Lift arms hang our lift frame on hinge pins; design the pin.

Two lugs, each 9.53 thick with reamed 25 mm bores, stand 25.05 apart. Between them the arm turns on a 25 mm PTFE-lined bush, 21.5 long, that must run dry for life. The bush wants a smooth, rust-free counterface. The pin may not turn in the lugs or wander out. A keeper plate 6.35 thick is bolted flat on one lug's outer face, with its straight edge 9 from the pin's axis, and is there for that purpose.

Load: 9 kN across the pin at most. Motion: a swing of 39° and back, 800,000 times. Beyond the keeper's lug 12 is free, beyond the other 6. That is the room for the fitted parts: the 12 ends at a lever's hub, which lies beside the pin's path, so before the keeper is on, a pin with a head of up to 31 can be slid in from that side at its full length. Dry hall. Quantity 120 a year.

The dry bush sets the material and finish: stainless 420, turned from bar and ground to 24.97, which runs freely in the bush and slides into the lugs.

Pressure on the bush is 9,000 N / (25 × 21.5) = 17 MPa. Each of the pin's two shear planes sees 9 MPa, so the size comes from the bush.

A head of 31 × 5 stops the pin going in too far. One side of the head is milled to a flat 9 from the axis, where the keeper's edge lies, so the pin cannot turn. The flat runs 0.5 into the shank. That leaves a step beneath the keeper, which stops the pin coming out, with half a millimetre of float. One plate thus does both jobs, and no circlip groove is needed.

The shank is 46.1 long, 2 more than the lugs span, and its end tapers for entry.

CAD program (build123d, mm):

```python
"""Arm pin. Stainless and ground, as a dry bush asks."""

from build123d import *

LUG = 9.53
PAD = 19.05
PIN_D = 25
ARM_PIN_PLAY = 0.03
BUSH_FLANGE = 1.5
ARM_ROOM = PAD + 2 * BUSH_FLANGE + 3  # between two lugs
PIN_FLAT = 9
PIN_FLOAT = 0.5


def block(x, y, z, mode=Mode.ADD):
    """A box between two values on each axis."""
    with Locations((sum(x) / 2, sum(y) / 2, sum(z) / 2)):
        Box(abs(x[1] - x[0]), abs(y[1] - y[0]), abs(z[1] - z[0]), mode=mode)


def turned(points):
    """A half section of (radius, z) points, revolved about z."""
    with BuildPart() as piece:
        with BuildSketch(Plane.XZ):
            with BuildLine():
                Polyline(points, close=True)
            make_face()
        revolve(axis=Axis.Z)
    return piece.part


PIN_HEAD_D = 31
PIN_HEAD = 5
ARM_GRIP = ARM_ROOM + 2 * LUG + 2
ARM_PIN_R = (PIN_D - ARM_PIN_PLAY) / 2


def pin_profile(r, grip):
    """The head bears on z = 0."""
    head = PIN_HEAD_D / 2
    return [(0, -grip), (r - 1, -grip), (r, 2 - grip), (r, 0), (head, 0), (head, PIN_HEAD - 0.5), (head - 0.5, PIN_HEAD), (0, PIN_HEAD)]


r = ARM_PIN_R
grip = ARM_GRIP

with BuildPart() as piece:
    add(turned(pin_profile(r, grip)))
    block((PIN_FLAT, PIN_HEAD_D), (-PIN_HEAD_D, PIN_HEAD_D), (-PIN_FLOAT, PIN_HEAD), Mode.SUBTRACT)

result = piece.part
```
